A screwed outlet stub on a vacuum pump must not turn when its hose is handled. This nut locks it against the pump's base. Heights are in mm outward from the seat.
- Seat: a flat 35 across, cut into the side of a round aluminium base of 172 diameter, 84 from the pump's axis.
- Housing: also 172 in diameter. It begins 17.8 above the stub's axis, and the nut must not touch it.
- Stub: stainless steel, M30 × 1, with thread up to height 5.5. Its 40 mm flange has its back at 11.4, and a clamp must fit beneath it.
- Tightened with an open spanner.
- The atmosphere pushes the stub inward with 62 N.
- Room air, 10 to 55 °C.
- Quantity: 1,000 a year.

A hexagon big enough for an M30 thread doesn't fit into the 35 mm seat: at 34 mm across flats its corners reach about 39 mm. Lying on the seat, they would strike the base and the housing, whose sides stand up to 2 mm higher.

The nut therefore stands on a round collar, 33.5 mm across and 2.2 high. The collar fits inside the seat, and the hexagon begins 0.2 mm outside the 172 mm cylinder, so it turns freely. That leaves 3 mm of flats for the spanner.

The total thickness is 5.2 mm, which uses five turns of the 5.5 mm of thread available and leaves about 6 mm under the flange for the clamp.

It is turned from hexagon bar in aluminium 6061-T6 and anodised black. The loads are small, and a stainless nut could gall on the stainless stub.

CAD program (build123d, mm):

```python
"""Outlet nut."""

import math
from collections import namedtuple
from build123d import *

KF = namedtuple("KF", "d recess neck bore angle z seat_r spot_d")
OUTLET = KF(40, 26.2, 28, 23, 240, 86, 84, 35)  # KF25
Nut = namedtuple("Nut", "af thick collar")
OUTLET_NUT = Nut(34, 5.2, 2.2)  # a round collar holds its corners clear of the housing
STUB_PITCH = 1


def outline(*corners):
    """Half section of a turned piece through (radius, height) corners; a third number chamfers the corner."""
    points = []
    for before, (r, z, *cut), after in zip(corners[-1:] + corners, corners, corners[1:] + corners):
        here = Vector(r, z)
        points += [here + (Vector(*other[:2]) - here).normalized() * cut[0] for other in (before, after)] if cut else [here]
    area = sum(a.cross(b).Z for a, b in zip(points, points[1:] + points))
    Polygon(*(points if area > 0 else points[::-1]), align=None)


def stub_thread_d(kf):
    return kf.neck + 2 * STUB_PITCH


def hexagon_nut(thread_d, af, thick, collar=0):
    corner, neck = af / math.sqrt(3), af / 2 - 0.25
    with BuildPart() as nut:
        with BuildSketch(Plane.XZ):
            outline((thread_d / 2, 0), *[(neck, 0), (neck, collar)] * (collar > 0), (corner, collar, 0.8), (corner, thick, 0.8), (thread_d / 2, thick))
        revolve(axis=Axis.Z)
        with BuildSketch():
            RegularPolygon(af / 2, 6, major_radius=False)
        extrude(amount=thick, mode=Mode.INTERSECT)
    return nut.part


result = hexagon_nut(stub_thread_d(OUTLET), *OUTLET_NUT)
```
